A pushrod turns each of a model glider's six foam control surfaces through a lever on its underside or flank; one design has to serve all six, so 18,000 are needed a year. The servo's arm is 18 mm long and pushes with up to 24 N when stalled at the ends of its swing, through a ball link held by an M2 screw, with the ball's centre 3.5 mm off the lever's face, and the surface should turn about as far as the arm. From the hinge line, the foam offers a flat seat 3.5 mm below it, and clear of the hinge from 4.5 mm aft; flaps travel from 5° up to 60° down, and the other surfaces at most 25° either way.

I mould one nylon horn for all six places. Its 2.1 mm hole lies 19 mm below the hinge line and 8 mm aft, a radius of 20.6 mm against the arm's 18.

The flap decides the 8 mm. Its travel is nearly all downward, and with the hole that far aft, mid-travel brings it almost straight under the hinge. Both ends then keep a good lever. The other surfaces pay for it at one end of their travel: at 25° up, an aileron's lever is down to 20.6 mm × cos 48° = 14 mm, a quarter less than its 19 mm in neutral.

The lever is 2 mm thick and widens from the eye to 11 mm at its root. There a stalled servo bends it by 24 N × 14 mm / 40 mm³ = 8 MPa. The ball's centre stands 4.5 mm beside the lever's middle, so the same push also twists it. Just above the hole, where the lever is 6.6 mm wide, that makes 24 N × 4.5 mm / (0.27 × 6.6 mm × 4 mm²) = 15 MPa of shear. This is the greater stress, but moist nylon bears some 23 MPa in shear before it yields.

The foam is the weak partner. A 14 × 16 mm flange, 1.5 mm thick, rests on the seat and spreads the load, and the lever continues 4.5 mm into the foam as a foot that is glued into a slot.

The part in build123d (millimetres):

```python
"""Horn. X runs along the hinge line, Y aft from it and Z up through the control surface. The foot is glued into a slot, the flange on its seat."""

from build123d import *

HORN_HOLE, HORN_T, HORN_SEAT, HORN_FOOT, HORN_FLANGE = (8, -19), 2, -3.5, (6, 17, 1), (14, 4.5, 20.5, 1.5)


def block(x0, x1, y0, y1, z0, z1):
    return Solid.make_box(x1 - x0, y1 - y0, z1 - z0, Plane((x0, y0, z0)))


(y, z), (front, rear, top), (w, flange_front, flange_rear, t) = HORN_HOLE, HORN_FOOT, HORN_FLANGE
with BuildPart() as horn:
    with BuildSketch(Plane.YZ):
        Polygon((front, top), (front, HORN_SEAT - t), (y - 3, z), (y + 2.8, z - 1), (rear, HORN_SEAT - t), (rear, top), align=None)
        with Locations(HORN_HOLE):
            Circle(3)
            Circle(1.05, mode=Mode.SUBTRACT)
    extrude(amount=HORN_T / 2, both=True)
    add(block(-w / 2, w / 2, flange_front, flange_rear, HORN_SEAT - t, HORN_SEAT))

result = horn.part
```
